Children of four to six need a keeper that they can push onto a toy cart's axle, and pull off, with their fingers. Three go on each of four axles: 240,000 a year.

The datum is the face that bears on the neighbour.
- The acetal axle has four round lands on a 4.15 mm circle, with flats 3.5 mm across between them. A round groove, 3.4 mm at its root and 0.85 mm in radius, is centred 2.75 mm from the datum on the outer keeper and 2.55 mm on the two inner ones.
- The outer keeper stops on a shoulder and retains a spinning wheel with a 5.8 mm bore, inside a recess 10.4 mm across. The axle ends 7.9 mm from that shoulder.
- The inner ones sit in a row behind a bracket and pull the axle inward. A screw head passes 4.65 mm from the axis.

It must hold against a 5 N sideways pull on the wheel.

A rigid clip would need a tool or a finer fit, so the keeper is elastic: TPU of 80 Shore A.

Its round bore is 4.0 mm, which grips the four lands by 0.15 mm. A bead in the middle of the bore narrows it to 3.5 mm and clicks into the groove. I expect it to slide at 10 to 25 N, which a child can manage and which covers the 5 N pull; this is to be tested.

The bead sits 2.75 mm from the bearing face. On the inner keepers the groove is 0.2 mm nearer, so the stretched bead keeps pulling the axle in.

The flange is 8.6 mm across, enough to overlap the wheel's bore, and it clears the screw head by 0.35 mm. A 6.6 mm neck brings the length to 5.5 mm.

The injection mould holds twelve and parts at mid-flange. The core pins meet at the crest of the bead, so nothing is undercut.

The model, in CadQuery:

```python
"""Collar. An elastic keeper for the axle, in TPU of 80 Shore A; it bears on z = 0."""

from math import radians, tan
import cadquery as cq

LEAD_IN = 0.3
EDGE_R = 0.5
DRAFT = 1
AXLE_D = 4.15
COLLAR_D, COLLAR_FLANGE = 8.6, 3.5
NECK_D, COLLAR_L = 6.6, 5.5
COLLAR_EDGE_R = 0.9
COLLAR_GRIP = 0.15               # on the axle's four lands only
CATCH_D, CATCH_R = 3.5, 0.8      # a bead in the bore that clicks into a groove; the collar slides with 10 to 25 N

shed = COLLAR_FLANGE / 2 * tan(radians(DRAFT))
bore = (AXLE_D - COLLAR_GRIP) / 2

collar = (
    cq.Workplane("XZ")
    .polyline([
        (bore + LEAD_IN, 0), (COLLAR_D / 2 - shed, 0), (COLLAR_D / 2, COLLAR_FLANGE / 2), (COLLAR_D / 2 - shed, COLLAR_FLANGE),
        (NECK_D / 2, COLLAR_FLANGE), (NECK_D / 2 - shed, COLLAR_L), (bore + LEAD_IN, COLLAR_L),
        (bore, COLLAR_L - LEAD_IN), (bore, LEAD_IN),
    ])
    .close()
    .revolve(360, (0, 0, 0), (0, 1, 0))
    .edges(cq.selectors.RadiusNthSelector(-2)).fillet(COLLAR_EDGE_R)
    .faces(">Z").edges(cq.selectors.RadiusNthSelector(-1)).fillet(EDGE_R)
)

catch = (
    cq.Workplane("XZ")
    .moveTo(CATCH_D / 2 + CATCH_R, COLLAR_L / 2)
    .circle(CATCH_R)
    .revolve(360, (0, 0, 0), (0, 1, 0))
)

result = collar.union(catch)
```
